Please design the white, glossy top shell of a palm-sized desk vacuum shaped like a robot's head, 100,000 a year. Axis z, seam z=0, face −y, bearings from +x, mm.

Dust cup: 80 dia at the seam; its lip, radius 38.7 and 4.4 high, turns inside the shell.
Deck pillars: tops z=21.5, radius 29.5, at 51/180/309°, each with a 4.7 socket 1 deep and a 2.3 hole through for a 2 x 6 thread-forming screw, its head seated at z=19.3.
Button: 18.5 dia on the axis, top z=34.2; flange 21 dia, upper face z=31.8, needs 0.3 of rise.
Face plate: flush, 1.2 thick, 46.6 wide, z=5.7–24.4, corners R9.3 above, R6.8 below; 1.6 pegs along y at x=±19, z=10 and 18.5; 4 wide tab behind its lower edge to y=−37.2, z=5.7–6.6.
Eye-lamp mask behind it: 30.2×9.6, centre z=13.6.
USB-C plug: up to 12.35×6.5, centre z=9.33, at the back.

A palm presses the top with 30 N.

White ABS from a polished mould gives the gloss without paint. The flank starts at 1° so that it draws, then runs through a 17 mm shoulder into a low crown. The wall is 2.2 mm, and the curved form helps it under the palm; that load still needs a test.

Inside the rim a rebate of 38.9 mm radius gives the cup's lip 0.2 mm of play. Three bosses, 4.5 mm across, enter the deck's sockets and take screws from below, so none shows.

The face plate lies in a recess 1.2 mm deep with a 0.2 mm gap all round. The remaining 1 mm wall has four 1.8 mm peg holes and a 31 x 9.8 mm window for the lamps. The button's hole is 19.3 mm, narrower than its flange, which keeps the button captive.

The port is 12.8 x 7 mm, enough for the largest plug. Recess and port each need a slide. The gate hides on a small index mark at the back.

The model, in FreeCAD:

```python
"""Dome."""

import FreeCAD as App
import Part
from FreeCAD import Vector
from math import cos, radians, sin, tan

BODY_R = 40
REAR = 90
DRAFT, RIB_DRAFT = 1, 0.6  # degrees
PLAY = 0.2  # between mouldings
LEAD_IN = 0.3
ROOT_R = 0.5  # how far the index mark reaches into the wall
PILOT_D = 1.6
BOSS_D = 4.5
DOME_PILOT_DEPTH = 7.2
DOME_ARCS = ((126, 9), (17, 63), (26, 86.5))  # flank, shoulder, crown: radius, and the slope at which each ends
DOME_WALL = 2.2
REBATE_R, REBATE_H = 38.9, 4.7  # takes the cup's lip
PILLAR_R, PILLAR_BEARINGS, PILLAR_TOP = 29.5, (51, 180, 309), 20.5  # the deck's pillars, up to the floor of their sockets; uneven, so that the dome fits one way
PORT_W, PORT_H, PORT_CORNER_R = 12.8, 7, 0.7  # passes a USB Type-C plug's overmould of 12.35 x 6.5, even with square corners
MARK_W, MARK_L, MARK_H = 2, 3.5, 0.3  # raised index marks at the back of the seam; the dome's is also its gate's pad
VISOR_W, VISOR_Z0, VISOR_Z1 = 47, 5.5, 24.6  # its recess in the dome
VISOR_R_TOP = 9.5
VISOR_R_BOTTOM = 7
VISOR_GAP = 0.2
VISOR_T = 1.2
TAB_W = 4
TAB_H = 0.9
TAB_PLAY = 0.5
PEG_X = 19
PEG_ZS = (10, 18.5)
PEG_D = 1.6
EYE_Z = 13.6
WINDOW_W, WINDOW_H = 31, 9.8  # in the dome behind the eyes
BUTTON_D = 18.5
BUTTON_GAP = 0.4
BUTTON_FLOAT = 0.3  # play upward, so that the dome never holds the switch shut
FLANGE_R = 10.5
FLANGE_Z = 31.8
BEZEL_Y = 35
PCB_T = 1
USB_H = 3.26
USB_BOARD_Z = 6.7
USB_Z = USB_BOARD_Z + PCB_T + USB_H / 2
ORIGIN, UP = Vector(0, 0, 0), Vector(0, 0, 1)
FORWARD = Vector(0, -1, 0)
FACE_Y = -BODY_R / 2  # from here forward, to -y
BACK_Y = BEZEL_Y - 1


def lean(height, angle=DRAFT):
    """How far a wall leans over that height."""
    return height * tan(radians(angle))


def polar(radius, bearing):
    return radius * cos(radians(bearing)), radius * sin(radians(bearing))


PILLARS = [polar(PILLAR_R, bearing) for bearing in PILLAR_BEARINGS]
PEGS = [(side * PEG_X, z) for side in (1, -1) for z in PEG_ZS]


def turned(*corners):
    """A ring or disc about z, from the corners (radius, height) of its section."""
    points = [Vector(r, 0, z) for r, z in corners]
    return Part.Face(Part.makePolygon(points + points[:1])).revolve(ORIGIN, UP, 360)


def pin(diameter, foot, tip):
    """A drafted round pin or core, that diameter at its tip and wider at its foot."""
    return turned((0, foot), (diameter / 2 + lean(abs(tip - foot), RIB_DRAFT), foot), (diameter / 2, tip), (0, tip))


def pilot(mouth, floor):
    """A screw's drafted pilot hole with its lead-in."""
    way = 1 if floor > mouth else -1
    r, taper = PILOT_D / 2, lean(abs(floor - mouth) / 2, RIB_DRAFT)
    return turned((0, mouth), (r + LEAD_IN, mouth), (r + taper, mouth + way * LEAD_IN), (r - taper, floor), (0, floor))


def dome_body(inset=0, below=0):
    """The solid under the dome's skin, or under a surface that far inside it; it may run on below the seam."""
    def spoke(radius, slope):
        x, z = polar(radius, slope)
        return Vector(x, 0, z)

    at, slope = Vector(BODY_R, 0, 0), DRAFT
    foot = at - spoke(inset, DRAFT)
    edges = []
    for radius, end in (*DOME_ARCS, (None, 90)):
        radius = radius or at.x / cos(radians(slope))
        centre = at - spoke(radius, slope)
        points = [centre + spoke(radius - inset, angle) for angle in (slope, (slope + end) / 2, end)]
        edges.append(Part.Arc(*points).toShape())
        at, slope = centre + spoke(radius, end), end
    skirt = [foot + Vector(lean(below), 0, -below)] if below else []
    edges += Part.makePolygon([points[-1], Vector(0, 0, foot.z - below), *skirt, foot]).Edges
    return Part.Face(Part.Wire(edges)).revolve(ORIGIN, UP, 360)


def edges_along_y(shape, z0, z1):
    """The edges that run along y between those heights."""
    return [e for e in shape.Edges if e.BoundBox.YLength > 1 and z0 < e.CenterOfMass.z < z1]


def visor_prism():
    """The visor's outline, drawn forward through the dome."""
    prism = Part.makeBox(VISOR_W, BODY_R, VISOR_Z1 - VISOR_Z0, Vector(-VISOR_W / 2, FACE_Y - BODY_R, VISOR_Z0))
    prism = prism.makeFillet(VISOR_R_TOP, edges_along_y(prism, VISOR_Z1 - 0.1, VISOR_Z1 + 0.1))
    return prism.makeFillet(VISOR_R_BOTTOM, edges_along_y(prism, VISOR_Z0 - 0.1, VISOR_Z0 + 0.1))


def window_prism():
    """The window's slot, drawn forward through the dome."""
    r = WINDOW_H / 2
    x = WINDOW_W / 2 - r

    def point(px, pz):
        return Vector(px, FACE_Y, EYE_Z + pz)

    outline = Part.Wire([
        Part.LineSegment(point(-x, -r), point(x, -r)).toShape(),
        Part.Arc(point(x, -r), point(x + r, 0), point(x, r)).toShape(),
        Part.LineSegment(point(x, r), point(-x, r)).toShape(),
        Part.Arc(point(-x, r), point(-x - r, 0), point(-x, -r)).toShape(),
    ])
    return Part.Face(outline).extrude(FORWARD * BODY_R)


def port_prism():
    """The charging port's opening, drawn back through the dome."""
    prism = Part.makeBox(PORT_W, BODY_R, PORT_H, Vector(-PORT_W / 2, BACK_Y, USB_Z - PORT_H / 2))
    return prism.makeFillet(PORT_CORNER_R, edges_along_y(prism, USB_Z - PORT_H, USB_Z + PORT_H))


def drafted_block(bearing, r0, r1, width, foot, height, angle):
    """A block from radius r0 to r1 on that bearing, whose sides draw in by that angle as it rises."""
    sections = []
    for z, inset in ((foot, 0), (foot + height, lean(height, angle))):
        x0, x1, y = r0 + inset, r1 - inset, width / 2 - inset
        sections.append(Part.makePolygon([
            Vector(x0, -y, z), Vector(x1, -y, z), Vector(x1, y, z), Vector(x0, y, z), Vector(x0, -y, z)]))
    return Part.makeLoft(sections, True, True).rotated(ORIGIN, UP, bearing)


def index_mark(bearing, foot, length):
    """A raised tick that runs from the seam up the dome, or down the cup."""
    return drafted_block(bearing, BODY_R - ROOT_R, BODY_R + MARK_H, MARK_W, foot, length, 3 * DRAFT)


crown = dome_body().BoundBox.ZMax
hole_r = BUTTON_D / 2 + BUTTON_GAP

# screw bosses with their ties
bosses = [pin(BOSS_D, crown, PILLAR_TOP).translated(Vector(x, y, 0)) for x, y in PILLARS]
ties = [drafted_block(bearing, PILLAR_R + 1, PILLAR_R + 9, 1, PILLAR_TOP + 2, 8, -RIB_DRAFT) for bearing in PILLAR_BEARINGS]
inside = bosses[0].multiFuse(bosses[1:] + ties).removeSplitter()
inside = inside.common(dome_body(DOME_WALL - 0.5))

recess = visor_prism().cut(dome_body(VISOR_T))

dome = dome_body().cut(Part.makeCylinder(hole_r, 2 * crown))
rim = max(dome.Edges, key=lambda e: e.CenterOfMass.z)
dome = dome.makeFillet(BUTTON_GAP, [rim])
dome = dome.cut(dome_body(DOME_WALL, 1))
dome = dome.cut(Part.makeCone(REBATE_R, REBATE_R - lean(REBATE_H, RIB_DRAFT), REBATE_H))
dome = dome.cut(Part.makeCylinder(FLANGE_R + 2 * PLAY, FLANGE_Z + BUTTON_FLOAT))
dome = dome.cut(recess)
dome = dome.cut(window_prism())
for x, z in PEGS:
    dome = dome.cut(Part.makeCylinder((PEG_D + PLAY) / 2, BODY_R, Vector(x, FACE_Y, z), FORWARD))
dome = dome.cut(port_prism())
# room for the visor's tab and its scar
tab_room_w = TAB_W + 2 * TAB_PLAY
dome = dome.cut(Part.makeBox(tab_room_w, DOME_WALL, VISOR_Z0 + VISOR_GAP + TAB_H + TAB_PLAY, Vector(-tab_room_w / 2, PLAY - REBATE_R, 0)))
dome = dome.fuse(index_mark(REAR, 0, MARK_L)).removeSplitter()
dome = dome.fuse(inside).removeSplitter()
for x, y in PILLARS:
    dome = dome.cut(pilot(PILLAR_TOP, PILLAR_TOP + DOME_PILOT_DEPTH).translated(Vector(x, y, 0)))

result = dome
Part.show(result)
```
